This is the middle of a servo motor's housing. It holds the steel stator core between two end brackets. Stations run from its front face, x and y from the axis, in mm.

- Core: 73.07 diameter, from 9.2 to 68.7, with a key 2.8 wide and 1 high at 75° from x.
- Brackets: 82 apart, with spigots 2.5 long, 71.94 at the front and 72.94 at the rear. Four M4 screws join them at x ±35, y ±20. A 2 mm pin stands 4 into each end at x -13, y 36.6.
- A wire outlet slides in from the rear to 71.5, on the -x side. Its foot is 18.8 wide, and 23 wide inside x -38.25.
- M3 earth lug at x -18.8, y -34.7, station 75.45, with washers up to 6.2 across. Its wire leaves at 80° from x, into the bore.
- Peak torque 7.2 N m; -15 to about 110 °C.
- Stay within 85 square, and clear 10 mm screw heads on a 90 circle at 45°.
- 20,000 a year.

The section is the same from end to end, so I extrude it in 6061-T6 and machine only the seats. Its corner channels clear the screw heads by about 0.8 mm. The M4 holes are 4.6 mm and closed, with 1.5 mm of wall to the bore, so the hoop round the core is unbroken. The keyway is extruded too, 3.2 wide for the 2.8 key.

The bore is 73 mm, which gives 0.07 mm of shrink on the core. Aluminium outgrows steel by about 0.076 mm from 20 to 110 °C, which takes the whole shrink at nominal sizes, so retaining compound and the key must hold the torque when hot. At 9.2 mm the bore steps down to 72 as a stop for the core, with a relief 2 mm long so that the core seats squarely.

A T-slot for the outlet is milled from the rear to 71.3, which is 2.6 mm short of the core. The earth seat is milled, tapped M3 and masked when the frame is painted, so that it stays bare. Pin holes are 2.2 mm, drilled 5 deep.

CAD program (build123d, mm):

```python
"""Stator frame, from its front face at z = 0 to the rear.

Names that end in _Z are measured from the motor's mounting face, 20 mm ahead of the frame's front face.
"""

import math
from build123d import *

FRAME_Z = 20
REAR_Z = 102
BODY_SECTION = (40, 25, 27.6, 40, 38.8, 22, 30)
FLANK_Y, CHANNEL_R, EDGE_R = 20, 4.5, 1
DRAFT = 1
STOCK = 0.5
CORE_SEAT = 73
FRONT_SEAT = 72
TIE_AT = (35, 20)
TIE_HOLE = 4.6
CLOCK_AT = (-13, 36.6)
CLOCK_HOLE = (2.2, 5)
NOTCH_Z = 91.3
NOTCH_W = 19
NOTCH_LIP = 38.3
T_SLOT_W = 26
T_SLOT_R = 1.5
EARTH_AT, EARTH_SEAT_Z, EARTH_SEAT_W, EARTH_TAP, LUG_TURN = (-18.8, -34.7), 95.45, 6.4, 7, 80
LUG_REACH = 5
LEAD_IN = 0.5
RELIEF = (2, 0.25)
CORE_Z = 29.2
CORE_KEY_ANGLE = 75
CORE_KEYWAY = (3.2, 1.4)
UP = (Align.CENTER, Align.CENTER, Align.MIN)


def lean(depth, angle=DRAFT):
    return depth * math.tan(math.radians(angle))


def corners(x, y):
    return [(x, y), (-x, y), (-x, -y), (x, -y)]


def half_section(points):
    """A closed outline of (radius, z) points, to revolve."""
    with BuildSketch(Plane.XZ) as sketch:
        Polygon(*points, align=None)
    return sketch.sketch


def barrel(side, ledge, hump, z):
    """Flat sides, arched top and bottom."""
    with BuildSketch(Plane.XY.offset(z)) as sketch:
        with BuildLine():
            for k in (1, -1):
                ThreePointArc((k * side, k * ledge), (0, k * hump), (-k * side, k * ledge))
                Line((-k * side, k * ledge), (-k * side, -k * ledge))
        make_face()
    return sketch.sketch


def cross(section, z=0, inset=0, edge=EDGE_R):
    """The housing's outline at z: a wide barrel and two lobes, with a channel in each corner."""
    side, ledge, hump, crown, brow, half, foot = section
    slope = (foot - half) / (brow - FLANK_Y)
    shift = inset * math.hypot(1, slope)
    side, ledge, hump, crown, brow = (v - inset for v in (side, ledge, hump, crown, brow))
    half, foot = half - shift + slope * inset, foot - shift
    with BuildSketch(Plane.XY.offset(z)) as sketch:
        with BuildLine():
            for k in (1, -1):
                ThreePointArc((k * half, k * brow), (0, k * crown), (-k * half, k * brow))
                Polyline((-k * half, k * brow), (-k * foot, k * FLANK_Y), (-k * foot, -k * FLANK_Y), (-k * half, -k * brow))
        make_face()
        add(barrel(side, ledge, hump, 0))
        fillet([v for v in sketch.vertices() if half + 1 < abs(v.X) < side - 1], CHANNEL_R + inset)
        fillet([v for v in sketch.vertices() if abs(v.X) > side - 0.01 or abs(v.Y) > brow - 0.01], edge)
    return sketch.sketch


def blind_hole(at, z, way, d, depth, drill, deep):
    """From z, up (1) or down (-1): d wide to depth, then as drilled to deep, and the drill's point."""
    steps = [(0, 0), (d / 2, 0), (d / 2, depth), (drill / 2, depth), (drill / 2, deep), (0, deep + lean(drill / 2, 31))]
    with BuildPart() as hole:
        revolve(half_section([(r, z + way * s) for r, s in dict.fromkeys(steps)]), Axis.Z)
    return Pos(*at) * hole.part


def drilled(at, z, way, d, depth):
    return blind_hole(at, z, way, d, depth, d, depth)


def tapped(at, z, way, d, pitch, depth):
    return blind_hole(at, z, way, d, depth, d - pitch, depth + 3 * pitch)


def bored(line):
    """The outline between a bored line and the axis."""
    return half_section([*line, (0, line[-1][1]), (0, line[0][1])])


FRAME_L = REAR_Z - FRAME_Z


def frame_section():
    """The extruded section: the bore with stock on it, the core's keyway, and four closed holes for the tie screws, which leave the hoop whole."""
    with BuildSketch() as sketch:
        add(cross(BODY_SECTION))
        Circle(FRONT_SEAT / 2 - STOCK, mode=Mode.SUBTRACT)
        RectangleRounded(CORE_SEAT / 2 + CORE_KEYWAY[1], CORE_KEYWAY[0], 0.5, rotation=CORE_KEY_ANGLE, align=(Align.MIN, Align.CENTER), mode=Mode.SUBTRACT)
        with Locations(*corners(*TIE_AT)):
            Circle(TIE_HOLE / 2, mode=Mode.SUBTRACT)
    return sketch.sketch


def frame_bore():
    c, step = LEAD_IN, CORE_Z - FRAME_Z
    return [(CORE_SEAT / 2 + c, FRAME_L), (CORE_SEAT / 2, FRAME_L - c), (CORE_SEAT / 2, step), (FRONT_SEAT / 2, step), (FRONT_SEAT / 2, c), (FRONT_SEAT / 2 + c, 0)]


with BuildPart() as frame:
    extrude(frame_section(), amount=FRAME_L)
    revolve(bored(frame_bore()), Axis.Z, mode=Mode.SUBTRACT)
    with Locations((0, 0, CORE_Z - FRAME_Z)):  # relief at the core's shoulder
        Cylinder(CORE_SEAT / 2 + RELIEF[1], RELIEF[0], align=UP, mode=Mode.SUBTRACT)
    with BuildSketch(Plane.XY.offset(NOTCH_Z - FRAME_Z)):  # T-slot for the outlet holder
        with Locations((-NOTCH_LIP, 0)):
            RectangleRounded(10, T_SLOT_W, T_SLOT_R, align=(Align.MIN, Align.CENTER))
            Rectangle(8, NOTCH_W)
    extrude(amount=REAR_Z - NOTCH_Z, mode=Mode.SUBTRACT)
    with BuildSketch(Plane.XY.offset(EARTH_SEAT_Z - FRAME_Z)):  # bare seat for the earth lug, open to the bore
        with Locations(Location(EARTH_AT, LUG_TURN)):
            SlotCenterPoint((LUG_REACH / 2, 0), (0, 0), EARTH_SEAT_W)
    extrude(amount=REAR_Z - EARTH_SEAT_Z, mode=Mode.SUBTRACT)
    add(tapped(EARTH_AT, EARTH_SEAT_Z - FRAME_Z, -1, 3, 0.5, EARTH_TAP), mode=Mode.SUBTRACT)
    add([drilled(CLOCK_AT, 0, 1, *CLOCK_HOLE), drilled(CLOCK_AT, FRAME_L, -1, *CLOCK_HOLE)], mode=Mode.SUBTRACT)

result = frame.part
```
